When a splice closure is shut, a latch pulls this half of its clamp hoop toward the other half with 400 N, and the two squeeze a pair of round flanges between them. Seen from the hoop's axis and mid-plane, the flanges are 135 mm across and 10.5 mm thick together at the rim, with 15° backs running in to 60.5 mm radius, and press outward with 2.1 kN over the whole circle. The other half has a fork with a 4.8 mm slot and a 4 mm pin, 79 mm out at 180°; the latch's 4 mm cross pin must catch 82 mm out at -10°, between cheeks 11.9 mm apart, and come free by hand once slack. It lives outdoors from -40 to +60 °C, and 20,000 are needed each year.

A hook, a hinge tongue and a half ring with a groove make one injection moulding in glass-filled nylon, with one slide drawn out of the groove.

The hook is a lug with an open half-round seat, 4.2 mm across for the 4 mm pin. Its outer edge overlaps the pin by 1.4 mm: the pin stays in under tension, yet lifts out when the latch goes slack. The lug is 4.4 mm thick, well inside the cheeks. The pin bears on it with 400 / (4 × 4.4) = 23 MPa. At the lug's root, 17 mm long and 7.3 mm from the pin, bending gives 400 × 7.3 / 209 = 14 MPa.

The hinge tongue has the same thickness, for 0.2 mm of play on each side in the fork.

The groove's slopes match the flanges' 15° and are 0.05 mm tight on each, so closing the hoop draws them together. Its cheeks are 3.5 mm thick.

The part in FreeCAD (millimetres):

```python
"""Hook half."""

import FreeCAD as App
import Part
from FreeCAD import Vector
from math import cos, radians, sin, tan


def polar(r, angle):
    return Vector(r * cos(radians(angle)), r * sin(radians(angle)), 0)


FLANGE_R = 67.5
BASE_RIM, DOME_RIM = 3, 7.5
WEDGE, WEDGE_R = tan(radians(15)), 60.5  # slope of the flanges' backs and of the hoop's groove, steep enough to let go
HOOP_LIP, HOOP_GROOVE, HOOP_R, HOOP_WALL, HOOP_GAP = WEDGE_R + 0.5, 69.5, 73.5, 3.5, 2.2
GRIP = 0.05  # each lip is tight on its flange, so that the shut latch stretches the hoop by 1.2
HOOP_MOUTH = (BASE_RIM + DOME_RIM) / 2 + (FLANGE_R - HOOP_LIP) * WEDGE - GRIP
TONGUE = 2.2
FORK_R = 5
PLAY = 0.2
HOOP_PIN = 4
LEVER_R = 82
HINGE = Vector(-79, 0, 0)
CATCH = polar(LEVER_R, -10)


def bar(a, b, width):
    """A round-ended bar between two points, as a flat face."""
    along = (b - a).normalize() * (width / 2)
    aside = Vector(-along.y, along.x, 0)
    outline = [
        Part.LineSegment(a - aside, b - aside),
        Part.Arc(b - aside, b + along, b + aside),
        Part.LineSegment(b + aside, a + aside),
        Part.Arc(a + aside, a - along, a - aside),
    ]
    return Part.Face(Part.Wire([curve.toShape() for curve in outline]))


def turned(profile):
    """The solid that a profile of (r, z) points sweeps around the z axis."""
    points = [Vector(r, 0, z) for r, z in profile]
    face = Part.Face(Part.makePolygon(points + points[:1]))
    return face.revolve(Vector(0, 0, 0), Vector(0, 0, 1), 360)


def half_ring(side, lugs):
    """One half of the hoop, on the +y or -y side, with its lugs."""
    high, low = HOOP_MOUTH + HOOP_WALL, HOOP_MOUTH - (HOOP_GROOVE - HOOP_LIP) * WEDGE
    edge = high - (HOOP_R - HOOP_LIP) * WEDGE
    ring = turned([(0, -high), (HOOP_LIP, -high), (HOOP_R - 0.15, -edge), (HOOP_R, 0),
                   (HOOP_R - 0.15, edge), (HOOP_LIP, high), (0, high)])
    shoulders = [e for e in ring.Edges
                 if isinstance(e.Curve, Part.Circle) and abs(e.Curve.Radius - (HOOP_R - 0.15)) < 1e-4]
    ring = ring.makeFillet(1.5, shoulders)
    half = Part.makeBox(4 * HOOP_R, 2 * HOOP_R, 4 * high,
                        Vector(-2 * HOOP_R, side * (HOOP_GAP / 2 + HOOP_R) - HOOP_R, -2 * high))
    groove = [(0, high), (HOOP_LIP + 0.1, high), (HOOP_LIP, HOOP_MOUTH), (HOOP_GROOVE, low)]
    hollow = turned([(r, -z) for r, z in groove] + groove[::-1])
    return ring.common(half).fuse(lugs).cut(hollow).removeSplitter()


x, y = CATCH.x, CATCH.y
outline = [(HOOP_GROOVE, -HOOP_GAP / 2), (HOOP_GROOVE - 3, y - 10), (x - HOOP_PIN / 2 - 1, y), (x, y), (x, y + 0.7),
           (x + 6, y + 0.7), (x + 6, y + 7), (HOOP_R + 2, -HOOP_GAP / 2)]
points = [Vector(px, py, 0) for px, py in outline]
thickness = Vector(0, 0, 2 * TONGUE)
hook = Part.Face(Part.makePolygon(points + points[:1])).extrude(thickness)
tip = [e for e in hook.Edges if e.BoundBox.XMin > x + 5.9 and e.BoundBox.ZLength > TONGUE]
hook = hook.makeFillet(1.5, tip)
fork = bar(HINGE, polar(HOOP_GROOVE, -168), 2 * FORK_R).extrude(thickness)
lugs = hook.fuse(fork).translated(Vector(0, 0, -TONGUE))
for pin in (HINGE, CATCH):
    lugs = lugs.cut(Part.makeCylinder((HOOP_PIN + PLAY) / 2, 4 * TONGUE, pin - thickness))

result = half_ring(-1, lugs)
Part.show(result)
```
